Design the seat that joins a bought castor to the welded steel rocker above it. All sizes are from the castor's swivel axis: "in" is toward the robot's middle, "out" toward its side.

The castor's top plate is 100 mm lengthwise by 150 across and 10 thick, with clearance holes for M10 at ±36 and ±63. Bolts can only come from below. The cheek's face is 89.3 out. A rib stands on the pad from 82 to 16 in lengthwise, 31 to 46 toward the centreline. The rocker's main beam crosses the pad from 16 to 1 in lengthwise, and runs from 60 toward the centreline out to the cheek. A gusset stands on it from 71 to 56 in lengthwise, between the rib and the cheek. A drive motor turns about a vertical axis 164 in and 270 across, sweeping a 217 mm radius at the pad's height.

A castor may carry 10.7 kN for a moment on a twisted floor. Left and right pads are both needed, 600 in all each year.

Bolts from below with nothing reachable above mean that the pad itself must hold the threads. I use 15 mm S355, laser-cut, with four M10 threads right through: 1.5 diameters of engagement. It is welded to the cheek, the beam, the rib and the gusset.

The outline covers the castor's plate, runs out to the cheek at 89.3 mm and reaches 82 mm inward to carry the whole foot of the rib. That makes it 132 x 164 mm.

A square inner corner would stand 212 mm from the motor's turning axis, inside its 217 mm sweep. The corner is therefore cut off on a slant, which leaves 226 mm, or 9 mm of air. All corners are rounded to 8 mm.

The piece is flat and its threads go right through, so turned over it becomes the opposite hand. One cutting file covers all four.

The model, in build123d:

```python
"""Castor pad. About the castor's axis; its outer edge butts on the cheek."""

from build123d import *

BODY_W = 800
SKIN = 2
SHELL_PLAY = 1
HEAVY = 15
SKIRT_T = 5
SKIRT_Y = BODY_W / 2 - SKIN - SHELL_PLAY
FLOOR_Y = SKIRT_Y - SKIRT_T
CASTOR_X = 474
CASTOR_Y = 270
BUSH_WALL = 1.5
SHIM_T, END_PLAY = 1, 0.4  # shim ring and end play at the rocker's pivot, between the cheek and the chassis
LUG_Y = FLOOR_Y - HEAVY
CHEEK_Y = LUG_Y - END_PLAY / 2 - SHIM_T - BUSH_WALL - HEAVY  # its inner face
PAD_X = 392
PAD_CUT = 20
CASTOR_PLATE = (100, 150, 10)
CASTOR_BOLTS = (72, 126)
CUT = Mode.SUBTRACT
ON_END = (Align.CENTER, Align.CENTER, Align.MIN)


def corners(a, b, at=(0, 0)):
    return [(at[0] + x * a / 2, at[1] + y * b / 2) for x in (-1, 1) for y in (-1, 1)]


def holes(d, points, z0=-30, z1=30):
    with Locations(*[(x, y, z0) for x, y in points]):
        Cylinder(d / 2, z1 - z0, align=ON_END, mode=CUT)


x, y, inboard, outer = CASTOR_PLATE[0] / 2, CASTOR_PLATE[1] / 2, PAD_X - CASTOR_X, CHEEK_Y - CASTOR_Y
with BuildPart() as pad:
    with BuildSketch() as plan:
        Polygon((-x, -y), (x, -y), (x, outer), (inboard, outer), (inboard, PAD_CUT - y), align=None)
        fillet(plan.vertices(), 8)
    extrude(amount=HEAVY)
    holes(10, corners(*CASTOR_BOLTS))

result = pad.part
```
